The table of a scissor lift rests on two hinge pins, each held by a pair of these, 60 mm apart, with the arm's end between them. With the pin's axis as datum, the table's underside is 61 mm above. A lengthwise table beam, 60 mm wide and 40 mm high, starts there, and the pair fits against its two sides. The table's end rim, of the same height, begins 21.7 mm beyond the pin. The pin is 35 mm in diameter, with a 5 mm spring pin standing 3 mm out on the side away from the rim, to stop it turning. Each piece carries up to 4 kN downward. Plan for 120 a year.

The gap between a pair equals the beam's width, so a flat plate can run straight up the beam's side with no bend or spacer. It is laser cut from 12 mm S355, bored and tumbled, then welded on in pairs with a mandrel through the bores.

Round the pin the plate has a radius of 40 mm. It keeps that width up to the table's underside. Above it, the side toward the rim is notched back to 21 mm from the axis, 0.7 mm clear of the rim. The plate laps the beam by 30 of its 40 mm.

The bore is 35.2 mm, so that the mandrel and later the pin pass through both plates. A notch 6 mm wide takes the spring pin.

A load of 4 kN presses the pin's seat with 4,000 / (35 x 12) = 9.5 MPa. The thickness serves stiffness and welding more than strength.

The part in build123d (millimetres):

```python
"""Top lug. Welded to the side of a table beam, and notched round the rim."""

import math
from build123d import *

BASE_PIVOT_Z = 433
ARM_PITCH = 1280
ARM = (50, 90, 10)
HALF = ARM_PITCH / 2
REST_PAD = (50, 20, 3)  # folded, each upper arm lies on two of these, over the end pivots of the arm under it
FOLDED_ANGLE = math.degrees(math.asin((ARM[1] + REST_PAD[2]) / HALF)) / 2
FOLDED_RISE = ARM_PITCH * math.sin(math.radians(FOLDED_ANGLE))
PIVOT_X = HALF * math.cos(math.radians(FOLDED_ANGLE))
TOP_PIVOT_Z = BASE_PIVOT_Z + 2 * FOLDED_RISE
PIN_D = 35
SNUG_D = 5
SNUG_OUT = 3
ROLLER_D = 72
LUG_PLAY = 0.2  # lugs are bored loose, and welded in pairs on a mandrel
LUG_T = 12
LUG_R = 40
LUG_BORE = PIN_D + LUG_PLAY
TABLE_L = 1400
RIM = (40, 40, 3)
TOP_TRACK = (60, 25, 4)
RIM_Z = TOP_PIVOT_Z + ROLLER_D / 2 + TOP_TRACK[1]
CUT = Mode.SUBTRACT


def outline(*corners):
    """A polygon; a third number at a corner is its radius."""
    area = sum(a[0] * b[1] - a[1] * b[0] for a, b in zip(corners, corners[1:] + corners[:1]))
    with BuildSketch() as shape:
        Polygon(*[c[:2] for c in corners[:: 1 if area > 0 else -1]], align=None)
        for x, y, radius in (c for c in corners if len(c) == 3):
            fillet(shape.vertices().sort_by_distance((x, y, 0))[0], radius)
    return shape.sketch


def lug_eye(bore, stock=0):
    """A lug's bore, with the notch for its pin's snug toward -x."""
    with BuildSketch() as eye:
        Circle(bore / 2 - stock)
        RectangleRounded(bore / 2 + SNUG_OUT + 1, SNUG_D + 1, 1, align=(Align.MAX, Align.CENTER))
    return eye.sketch


def lug(body):
    bore = lug_eye(LUG_BORE)
    with BuildPart() as part:
        with BuildSketch():
            add(body)
            Circle(LUG_R)
            add(bore, mode=CUT)
        extrude(amount=LUG_T)
    return part.part


rim, under, top = round(TABLE_L / 2 - RIM[0] - PIVOT_X - 0.5), RIM_Z - TOP_PIVOT_Z, RIM_Z + RIM[1] - 10 - TOP_PIVOT_Z

result = lug(outline((LUG_R, 0), (LUG_R, under), (rim, under), (rim, top), (-LUG_R, top), (-LUG_R, 0)))
```
